On a dispensing machine, a 28 kg carriage runs sideways on two rails one above the other, and this part joins its four guide blocks, its ball nut and two arms that reach forward to the tool. From the centre of the face on the blocks, u up and v towards the motor, the blocks sit at u ±62, v ±50; each is 44 mm across the rail and 77.5 mm long, with M5 threads 32 x 36 mm apart. The nut's housing behind takes M6 screws at u ±19, v −57 and −79, and passes on up to 1,340 N. The arms, 16 mm thick and 190 mm long, stand in front at u = ±88, with M6 screws at v ±43 and ±83 and a 5 mm pin at v = 0. A fixed cover lies 20 mm ahead of the block faces. Yearly number: 120.

The part must hold guides, drive and arms in line and fit into 20 mm of depth. A plate of 6061-T6, milled on both sides and anodised, does that at 12 mm thick and leaves 8 mm to the cover. It weighs 192 × 190 × 12 mm³ × 2.7 g/cm³ = 1.2 kg; steel would weigh three times as much on a moving axis.

The size follows the arms: their outer faces are at u = ±96, so the plate is 192 mm high, and it is 190 mm long like them.

Under the plate a shoulder, 5 mm wide and 3 mm high, runs from u = −40 to −35. It bears on the inner flanks of one pair of blocks and sets the plate square to the rail. The other pair floats until it is screwed down.

The block and housing screws are counterbored 0.5 mm deeper than their heads, so the arms can lie over some of them. The eight arm threads go right through, two diameters of M6, and two 5 mm holes take the pins.

The model, in CadQuery:

```python
"""X saddle."""

import cadquery as cq


def pair(half, middle=0):
    return (middle - half, middle + half)


def grid(xs, ys):
    return [(x, y) for x in xs for y in ys]


CLEAR = {3: 3.4, 4: 4.5, 5: 5.5, 6: 6.6, 8: 9, 10: 11}
COUNTERBORE = {3: 6, 4: 8, 5: 10, 6: 11}
LEAD_IN = 0.5
SADDLE_T = 12
HOUSING_HOLES = grid(pair(19), pair(11))

# A profile rail and its block (ISO 12090-1).
GUIDE_SCREW = 5
BLOCK_W = 44
BLOCK_HOLES = (32, 36)
SHOULDER_W, SHOULDER_H = 5, 3  # rails and blocks are pushed against a shoulder and then screwed down

GAUGE = 124
BLOCK_GAP = 100
NUT_OFFSET = -68

X_SADDLE = (192, 190)
WING_Z = 88
WING_X = (-83, -43, 43, 83)
WING_DOWEL_D = 5


def block_holes():
    across, along = BLOCK_HOLES
    block_spots = grid(pair(GAUGE / 2), pair(BLOCK_GAP / 2))
    return [spot for x, y in block_spots for spot in grid(pair(across / 2, x), pair(along / 2, y))]


def housing_holes():
    return [(x, y + NUT_OFFSET) for x, y in HOUSING_HOLES]


def saddle_plate(size):
    """Its shoulder lies against two blocks. The nut housing is tightened last, with the nut run up to the fixed bearing."""
    length, width = size
    face = (BLOCK_W - GAUGE) / 2
    shoulder = (
        cq.Workplane("XY", origin=(face, -width / 2, -SHOULDER_H))
        .box(SHOULDER_W, width, SHOULDER_H, centered=False)
    )
    return (
        cq.Workplane("XY")
        .box(length, width, SADDLE_T, centered=(True, True, False))
        .edges("|Z").fillet(3)
        .union(shoulder)
        .faces(">Z").workplane(origin=(0, 0, SADDLE_T))
        .pushPoints(block_holes())
        .cboreHole(CLEAR[GUIDE_SCREW], COUNTERBORE[GUIDE_SCREW], GUIDE_SCREW + 0.5)
        .pushPoints(housing_holes())
        .cboreHole(CLEAR[6], COUNTERBORE[6], 6.5)
    )


saddle = (
    saddle_plate(X_SADDLE)
    .faces(">Z").workplane(origin=(0, 0, SADDLE_T))
    .pushPoints(grid(pair(WING_Z), WING_X))
    .hole(6)
    .pushPoints(grid(pair(WING_Z), [0]))
    .cskHole(WING_DOWEL_D, WING_DOWEL_D + 2 * LEAD_IN, 90)
)

result = saddle
```
